Inside an electric cylinder, two thrust bearings hold the ball screw. This part keeps them in their housing whenever the cylinder pushes. Depths are from the bearings' outer face.
- The bearings' outer rings are 35 mm across and stand 0.3 mm proud of the housing.
- The housing is a steel boss, 58 mm across, with a 36 mm mouth.
- A lock nut, 24 mm across and 8.6 mm long, turns with the screw in the middle.
- A pulley hub, 32 mm across, begins at 10 mm, and the pulley's wider rim at 19 mm.
- A plate with a 58 mm bore is later slid over this part and the boss.
- Thrust: 5 kN in each cycle, 10 kN at peak. The bearings must never work loose.
- Two cylinders per rig, so 24 a year.

A flat ring is enough, provided that it clamps the bearings and not the housing. They stand 0.3 mm proud, so the ring bears on them first.

Its 29 mm bore covers the outer ring's edge yet clears the turning nut by 2.5 mm all round. The outside is 56 mm, so the plate slides over it.

Four M5 screws sit on a 46.5 mm circle, near the middle of the boss's wall. Tightened to 3 N m they give about 3/(0.2 x 0.005) = 3 kN each, 12 kN together, which exceeds the 10 kN peak. Thread lock keeps them there. The ring is 6 mm thick, and with the screw heads it takes 11 mm of the 19 mm before the pulley's rim.

It is turned and parted from C45 bar, faced, drilled in a jig and blackened.

The model, in CadQuery:

```python
"""Bearing retainer."""

import math
import cadquery as cq

CLEAR = {3: 3.4, 4: 4.5, 5: 5.5, 6: 6.6, 8: 9, 10: 11, 12: 13.5, 16: 17.5}
LEAD_IN = 0.5


def circle_of(pcd, angles):
    return [(pcd / 2 * math.cos(math.radians(a)), pcd / 2 * math.sin(math.radians(a))) for a in angles]


BOSS_D = 58
RING_BORE = 29
RETAINER_T = 6
RETAINER_HOLES = circle_of(46.5, (45, 135, 225, 315))

retainer = (
    cq.Workplane("XY")
    .circle((BOSS_D - 2) / 2)
    .extrude(RETAINER_T)
    .edges("%CIRCLE")
    .chamfer(LEAD_IN)
    .faces(">Z")
    .workplane(origin=(0, 0, RETAINER_T))
    .hole(RING_BORE)
    .pushPoints(RETAINER_HOLES)
    .hole(CLEAR[5])
)

result = retainer
```
